This is the middle one of three concentric drive shafts in a robot's forearm. Distances run back from the wrist centre. At the front it carries a bevel gear with a 28 mm bore, from 41 to 65 mm, with a keyway for a 6 × 6 × 20 key; gear and shaft must not work loose. At 1,024 mm a short splined tail is joined on; it is made separately, to your section. Round the shaft turns a tube with a 31.75 mm bore, and near the tail a gear hub with a 29.6 mm bore. Inside it a solid shaft of 15.875 mm turns at its own speed, up to 2,160 rpm. Two PTFE rings on that shaft, 17.35 mm outside and 10 mm wide, steady it in your shaft's bore; they start at 379 and 729 mm. Peak torque is 70 N·m, top speed 1,475 rpm, and the front bearing and the tail's gear hold it about 1.01 m apart. We build 1,500 a year.

Between a 15.875 mm shaft and a 29.6 mm hub there is room only for a tube. I take drawn, straightened 42CrMo4, 28.575 mm outside with a 5.56 mm wall, sawn to 983 mm. It clears the hub by 0.5 mm and the inner shaft by 0.8 mm all round. The PTFE rings run in its 17.455 mm bore with a nominal 0.05 mm all round. A bore as drawn can vary by more than that and pinch them, so it is drawn slightly under size and honed to between 17.42 and 17.50 mm, which leaves the rings 0.035 to 0.075 mm. In the plain tube torque is easy: 70,000 × 14.3 / 56,300 = 18 MPa. Whirling is the real check. On 1.01 m this section alone has a critical speed of roughly 3,900 rpm, but through the rings it also carries the inner shaft, 4.7 kg/m in all instead of 3.2: 3,900 × √(3.2 / 4.7) = 3,200 rpm. Both the tube's 1,475 rpm and the inner shaft's 2,160 rpm stay below that.

Apart from the weld seam, only the front 24 mm are ground, to 28.04 mm for a press fit, which leaves a step that the gear stops on. The key backs up the press fit. Its seat leaves 1.8 mm of wall over the bore, so I would not go to a thinner tube. The tail is laser-welded on. 42CrMo4 hardens and can crack in a cold weld, so the joint is preheated to about 300 °C and tempered straight after welding. Then the seam is ground 0.15 mm under the surface, outside and in the bore, so that no bead touches a neighbour.

The model, in build123d:

```python
"""J5 shaft, the middle one of the three.

z runs forward to the wrist; z = 0 is the rear end of the splined tail, 1,077 mm behind the wrist centre, and this tube starts at the weld, z = 53.
"""

from typing import NamedTuple
from build123d import *

class Key(NamedTuple):
    """A parallel key DIN 6885 A, with the depths of its seats in shaft and hub."""
    shaft: float
    width: float
    height: float
    length: float
    sunk: float
    proud: float

    @property
    def seat(self):
        """The shaft's size where a gear is pressed on: r6, or m5 where a bearing shares the seat."""
        return self.shaft + (PRESS if self.shaft > 18 else BEARING_PRESS)


class Gear(NamedTuple):
    """Spur teeth between two heights on a turned blank."""
    module: float
    teeth: int
    start: float
    end: float


class Ring(NamedTuple):
    """Bore, outside and width of a bearing, seal or washer."""
    bore: float
    d: float
    width: float

    @property
    def housing(self):
        """The bore in which a bearing's outer ring slides, G6."""
        return self.d + SLIP

    @property
    def journal(self):
        """The shaft on which its inner ring is pressed, m5."""
        return self.bore + BEARING_PRESS


X = Vector(1, 0, 0)
Z = Vector(0, 0, 1)
FOREARM_L = 1280
PRESS = 0.04
BEARING_PRESS = 0.011
SLIP = 0.02
KEY_44, KEY_28, KEY_15 = Key(44, 8, 7, 32, 4, 3.3), Key(28, 6, 6, 20, 3.5, 2.8), Key(15, 5, 5, 16, 3, 2.3)  # each backs up a press fit
SHAFTS = {"J4": (44.45, 6.35, KEY_44, 277, 1040, 80, 21),
          "J5": (28.575, 5.56, KEY_28, 203, FOREARM_L - 41, 24, 12),
          "J6": (15.875, 0, KEY_15, 166, FOREARM_L - 15, 25, 9)}
SPLINES = {"J4": Gear(1, 42, 0, 32), "J5": Gear(1, 26, 0, 26), "J6": Gear(0.7, 20, 0, 37)}
RUN_OUT = 12
SHAFT_LEAD = 0.49
WELD_COLLAR, SEAM_HALF, SEAM_DEEP = 15, 5, 0.15
STEADY, STEADY_AT = Ring(14.95, 17.35, 10), (375, 725)  # from the inner shaft's own rear end, 1,114 mm behind the wrist centre


def outline(points, plane=Plane.XY):
    """A sketch through corners (u, v) or (u, v, radius)."""
    with BuildSketch(plane, mode=Mode.PRIVATE) as sketch:
        Polygon(*[p[:2] for p in points], align=None)
        for u, v, radius in (p for p in points if len(p) > 2 and p[2]):
            fillet(sketch.vertices().sort_by_distance((u, v, 0))[0], radius)
    return sketch.sketch


def turned(profile, plane=Plane.XY, mode=Mode.ADD):
    """Revolves corners (radius, height) about the plane's normal."""
    return revolve(outline(profile, Plane(plane.origin, plane.x_dir, -plane.y_dir)), Axis(plane.origin, plane.z_dir), mode=mode)


def band(bore, d, start, end):
    """The profile of a plain ring."""
    return [(bore / 2, start), (d / 2, start), (d / 2, end), (bore / 2, end)]


def key_seat(key, height):
    """A closed keyway on the +x side of a shaft along z."""
    with BuildSketch(Plane((key.shaft / 2 - key.sunk, 0, height), Z, X), mode=Mode.PRIVATE) as seat:
        SlotOverall(key.length, key.width)
    extrude(seat.sketch, key.height, mode=Mode.SUBTRACT)


def keyed_shaft(profile, seats):
    with BuildPart() as part:
        turned(profile)
        for key, height in seats:
            key_seat(key, height)
    return part.part


def shaft_seats(axis):
    _, _, key, start, end, _, from_front = SHAFTS[axis]
    return [(key, end - start - from_front)]


def weld_at(axis):
    return SPLINES[axis].end + RUN_OUT + WELD_COLLAR


def grind_seam(axis):
    (d, wall, *_), span = SHAFTS[axis], (weld_at(axis) - SEAM_HALF, weld_at(axis) + SEAM_HALF)
    turned(band(d - 2 * SEAM_DEEP, d + 1, *span), mode=Mode.SUBTRACT)
    if wall:
        turned(band(0, d - 2 * (wall - SEAM_DEEP), *span), mode=Mode.SUBTRACT)


axis = "J5"

d, wall, key, start, end, front, _ = SHAFTS[axis]
inner, seat, weld, length = d / 2 - wall if wall else 0, key.seat / 2, weld_at(axis), end - start
with BuildPart() as part:
    add(keyed_shaft([(inner, weld), (d / 2, weld), (d / 2, length - front), (seat, length - front), (seat, length - 1), (d / 2 - SHAFT_LEAD, length), (inner, length)], shaft_seats(axis)))
    grind_seam(axis)
    if axis == "J6":
        for z in STEADY_AT:
            turned(band(STEADY.bore, d + 1, z - 0.1, z + STEADY.width + 0.1), mode=Mode.SUBTRACT)

result = part.part
```
